Fingers and dropped screws must stay out of the idler pulley at the end of our belt axis. The cover sits on the idler's housing, and the carriage passes over it.

Heights are from the beam's underside, widths from its centreline. The housing's top is at 105 mm; it is 135 mm long and 82 mm wide. Its M4 threads, 9 mm deep, are 17, 67 and 117 mm from the inner end, at ±35 mm. The pulley is 52 mm wide, and the belt's back runs at 124.5 mm and enters from the inner end. The belt is 50 mm wide, and its teeth hang down to 118.3 mm. An end plate closes the outer end. The carriage's underside passes at 129 mm, and its sides at ±43 mm. No working load; a hand may lean on it. 150 a year.

Only 4.5 mm lies between the belt's back and the passing carriage, so the roof is the design. At 2 mm thick, from 125.5 to 127.5 mm, it leaves 1 mm over the belt and 1.5 mm under the carriage.

The side walls can be much thicker. A channel 60 mm wide gives the pulley 4 mm each side and leaves walls of 11 mm in the 82 mm width. These take six M4 cap screws in counterbores, so no head stands up into the carriage's path. The long walls also stiffen the roof.

I mill it from 6061-T6: top, outline and holes first, then the channel from below, and anodise it. Both ends stay open, one for the belt and one against the end plate. The cover alone does not keep fingers out at the inner end: under the belt's teeth it leaves a gap 13 mm high, and the pulley turns less than 50 mm behind it. The cover goes on over the belt and can't close that gap, so I am asking the housing's designer for a sill between the cover's walls, 59 mm wide, from 15 to 20 mm behind the inner end and up to 116 mm. That leaves 2.3 mm under the teeth and 5 mm on each side of the belt, too little for a finger, and the sill clears each wall by 0.5 mm. The axis must not run without it. The long top edges have a 1 mm bevel.

The part in CadQuery (millimetres):

```python
"""Idler cover."""

import cadquery as cq


def grid(xs, ys):
    return [(x, y) for x in xs for y in ys]


def both(*sizes):
    return sorted(sign * size for size in sizes for sign in (-1, 1))


CLEARANCE = {4: 4.5, 6: 6.6, 8: 9.0, 10: 11.0}
COUNTERBORE = {4: (8, 4.2), 6: (11, 6.5), 8: (14, 8.2)}  # diameter, depth
HOOD_L, HOOD_W, HOOD_SEAM, HOOD_TOP, HOOD_BEVEL = 135, 82, 105, 127.5, 1
HOOD_CHANNEL_W, HOOD_ROOF = 60, 2
HOOD_SCREWS = grid((17, 67, 117), both(35))

channel = cq.Workplane("XY", origin=(0, 0, HOOD_SEAM)).box(
    HOOD_L, HOOD_CHANNEL_W, HOOD_TOP - HOOD_ROOF - HOOD_SEAM, centered=(False, True, False)
)

cover = (
    cq.Workplane("XY", origin=(0, 0, HOOD_SEAM))
    .box(HOOD_L, HOOD_W, HOOD_TOP - HOOD_SEAM, centered=(False, True, False))
    .edges("|X and >Z")
    .chamfer(HOOD_BEVEL)
    .cut(channel)
    .faces(">Z")
    .workplane(origin=(0, 0, HOOD_TOP))
    .pushPoints(HOOD_SCREWS)
    .cboreHole(CLEARANCE[4], *COUNTERBORE[4])
)

result = cover
```
